A load cell's gauged steel column needs a cover that protects it but carries almost none of the 40 kN.

Heights are from the cell's lower face; the press's parts bear there and at 70 mm, and the cover must touch neither. The column's head is 51.95 mm across from 49 to 70 mm, and is the only firm hold. A circuit board, 50 mm across, hangs below it. At the bottom a steel diaphragm, 56.8 mm across and 0.5 mm thick, closes the cell with its underside at 1.5 mm. It passes on about 120 N.

The cable leaves sideways at 33 mm, through an M10 × 1 gland. A 19 mm spacer under the gland needs a flat seat, and 4.5 mm of thread reaches past it. Dust must stay out. 150 a year.

The cover is a tube from 1.5 to 69.5 mm, so gaps of 1.5 and 0.5 mm keep the press's load off it. Its 52 mm bore slides over the board and fits the column's head, where retaining compound fills and seals the joint. Four M4 set screws at 62.5 mm hold it there.

The wall is 5 mm, giving 62 mm outside. That is enough thread for the set screws and for the gland. A flat is milled 29.5 mm from the axis, just deep enough to support the whole 19 mm spacer, and 3.5 mm of wall remains for the M10 × 1 thread.

At the bottom a 57 mm recess, 0.5 mm deep, takes the diaphragm flush and gives it a ledge to be bonded to.

Turned from S235, then milled, drilled and painted; 120 N asks nothing more of the steel.

The part in FreeCAD (millimetres):

```python
"""Cell housing."""

import FreeCAD as App
import Part
from FreeCAD import Vector

CELL_D = 62
CELL_BORE = 52
CELL_GAP = 1.5
CELL_TOP = 69.5
CELL_SCREW_Z = 62.5
CELL_SCREW_THREAD = 4
DIAPHRAGM_D = 57
DIAPHRAGM_T = 0.5
OUTLET_Z = 33
OUTLET_X = 29.5
OUTLET_SEAT = 19.5
GLAND_THREAD = 10

top = CELL_TOP

# Outline of (diameter, z), revolved about the z axis
outline = [
    (CELL_BORE, CELL_GAP),
    (CELL_D - 2, CELL_GAP),
    (CELL_D, CELL_GAP + 1),
    (CELL_D, top - 1),
    (CELL_D - 2, top),
    (CELL_BORE + 1, top),
    (CELL_BORE, top - 0.5),
]
points = [Vector(d / 2, 0, z) for d, z in outline]
profile = Part.Face(Part.makePolygon(points + points[:1]))
piece = profile.revolve(Vector(0, 0, 0), Vector(0, 0, 1), 360)

# Recess for the diaphragm
piece = piece.cut(Part.makeCylinder(DIAPHRAGM_D / 2, DIAPHRAGM_T, Vector(0, 0, CELL_GAP)))

# Cable outlet
piece = piece.cut(
    Part.makeCylinder(OUTLET_SEAT / 2, 5, Vector(-OUTLET_X, 0, OUTLET_Z), Vector(-1, 0, 0))
)
piece = piece.cut(
    Part.makeCylinder(GLAND_THREAD / 2, 14, Vector(-OUTLET_X - 7, 0, OUTLET_Z), Vector(1, 0, 0))
)  # M10 x 1 for the cable gland

# Four screw holes through the wall; threads at the major diameter
for axis in (Vector(0, 1, 0), Vector(1, 0, 0)):
    start = Vector(0, 0, CELL_SCREW_Z) - axis * CELL_D
    piece = piece.cut(Part.makeCylinder(CELL_SCREW_THREAD / 2, 2 * CELL_D, start, axis))

result = piece
Part.show(result)
```
